- An oven door turns about an upright pin. This part, under the door's lower edge, holds the lower hinge bush and ends the door's swing at 120°.
- Datum: hinge axis and underside of the door, door shut; x right, y to the rear, angles from +x. The door opens anticlockwise seen from above.
- Bush: 10.05 outside, on the axis, pressed in from below, with a rim of 14.
- Fixed stop: a round screw head of 13, its centre 25 from the axis at 230°, from 1.6 to 9.6 below the door.
- Room: the cabinet's front lies at y 35, the door's outer side at x 12, and the fixed hinge bracket 12 below the door.
- Load: 100 N by hand on the door's handle, 431 from the axis, against the stop. The door's own flange is 1 mm sheet and must not take the blow.
- 2,000 a year.

100 N at 431 mm is 43.1 N m, or 1,720 N on a stop only 25 mm from the axis. That calls for plate, so I cut it from 6 mm S235 on the laser and weld it under the door. It reaches 6 mm down, which overlaps the screw head by 4.4 mm.

The striking face must lie flat on the head at 120°. With the door shut it therefore points to 230 − 120 = 110°, set off by the head's radius of 6.5. The arm behind it is 9.6 wide at its root, 10 mm from the contact: 17,200 N mm / 92 mm³ = 187 MPa, against a yield of 235.

The arm ends 31 behind the axis, so it passes the cabinet by nearly 4 mm throughout the swing. The bush's hole is reamed to 10, because a laser-cut edge is too rough for a press fit. The plate is tumbled before it is welded on, and powder-coated with the door, its bore plugged to keep the fit.

The model, in CadQuery:

```python
"""Stop plate. Holds the lower bush and strikes the stop screw, so that the blow stays out of the door's thin flange. Origin: on the hinge's axis, at the plate's underside, 6 below the door's."""

import cadquery as cq

DOOR_SWING = 120
BUSH_D = 10
STOP_R = 25
STOP_D = 13
STOP_T = 6
STOP_ANGLE = 230  # of the stop screw about the pin, from +x: it stands well under the door

turn = cq.Location((0, 0, 0), (0, 0, 1), STOP_ANGLE - DOOR_SWING)
root, nose = ((turn * cq.Location((along, -STOP_D / 2, 0))).toTuple()[0] for along in (STOP_R - 10, STOP_R + 5))

# corners (x, y, radius)
corners = [
    (10, -14, 6),
    (10, 22, 4),
    (3, 31, 2),
    (nose[0], nose[1], 2),
    (root[0], root[1], 2),
    (-14, 10, 6),
    (-11, -14, 6),
]

part = (
    cq.Workplane("XY")
    .polyline([(x, y) for x, y, radius in corners])
    .close()
    .moveTo(0, 0)
    .circle(BUSH_D / 2)
    .extrude(STOP_T)
)
for x, y, radius in corners:
    part = part.edges(cq.selectors.NearestToPointSelector((x, y, STOP_T / 2))).fillet(radius)

result = part
```
